A 110 mm racing quadcopter needs a bright piece on top that helps people find it in grass and that can change colour from team to team. It lies on a flat plate under the heads of four M2 screws, which stand at (±9.5, -12.7) and (±7.2, 17.5) mm from the plate's centre, with y to the rear. An antenna lead comes up through a slot on the centreline from y = 19.5 to 25.7 and must stay free. The aircraft often lands upside down, and the whole of it weighs only about 50 g without its 45 g battery. Build 1,500 a year; up to 15 mm of height is available.

Colour by team rules out a process tied to large single-colour batches, so the cap is printed in PETG, and a new colour is only a new spool.

A 1.8 mm base reaches out to the four screws and narrows between them to save mass. Its rear edge is cut forward in a V on the centreline, which leaves the antenna slot open. The upper rim is rounded by 0.9 mm, so that it has no sharp edge to catch or chip.

For visibility a fin rises to 11.2 mm above the plate. It is about 8 mm wide where it leaves the base and thins to 1 mm at the tip, so the root is the strongest part when the aircraft lands on it. The fin's rear edge overhangs by less than 45°, so the cap prints on its flat underside without support.

The part in CadQuery (millimetres):

```python
"""Cap."""

from math import tan
import cadquery as cq

M2_CLEAR = 2.2
FRONT_POST, REAR_POST = (9.5, -12.7), (7.2, 17.5)  # the four screws run into posts under the plate
POSTS = [(side * x, y) for x, y in (FRONT_POST, REAR_POST) for side in (1, -1)]
CAP_T, CAP_EDGE_R = 1.8, 0.9
CAP_OUTLINE = [(0, -9.2, 2.5), (10.2, -16.4, 2.7), (13.3, -12.4, 2.7), (5.8, -1.6, 3), (5.8, 5.6, 5), (10.8, 19.3, 2.7), (5.4, 21.3, 2.7), (0, 9.2, 1)]
FIN = [(1.3, -8.9, 9.9, 4.8), (2.3, -8.2, 7.9, 3), (3.6, -7.2, 5.9, 1.9), (5.2, -5.6, 5.2, 1.4), (7, -3.3, 6, 1.2), (8.8, -0.2, 7.4, 1.1), (10.3, 3, 8.2, 0.95), (11.2, 5.6, 7.7, 0.5)]


def rounded(corners):
    """A closed outline through corners (x, y, radius), each rounded by its radius."""
    points, turns = [cq.Vector(x, y) for x, y, _ in corners], []
    for k, (_, _, radius) in enumerate(corners):
        back, ahead = ((points[(k + step) % len(points)] - points[k]).normalized() for step in (-1, 1))
        reach = radius / tan(back.getAngle(ahead) / 2)
        turns.append((points[k] + back * reach, points[k] + ahead * reach))
    outline = cq.Workplane("XY").moveTo(turns[-1][1].x, turns[-1][1].y)
    for start, end in turns:
        outline = outline.lineTo(start.x, start.y).tangentArcPoint((end.x, end.y), relative=False)
    return outline.close()


def both_sides(half):
    """The corners of a left half, front to rear, and their mirror images."""
    return half + [(-x, y, radius) for x, y, radius in reversed(half) if x]


plate = rounded(both_sides(CAP_OUTLINE)).extrude(CAP_T).faces(">Z").edges().fillet(CAP_EDGE_R)

sections = [
    cq.Wire.makeEllipse(
        (rear - front) / 2,
        half,
        cq.Vector(0, (front + rear) / 2, z),
        cq.Vector(0, 0, 1),
        cq.Vector(0, 1, 0),
    )
    for z, front, rear, half in FIN
]
fin = cq.Workplane(obj=cq.Solid.makeLoft(sections))

holes = cq.Workplane("XY").pushPoints(POSTS).circle(M2_CLEAR / 2).extrude(CAP_T)

result = plate.union(fin).cut(holes)
```
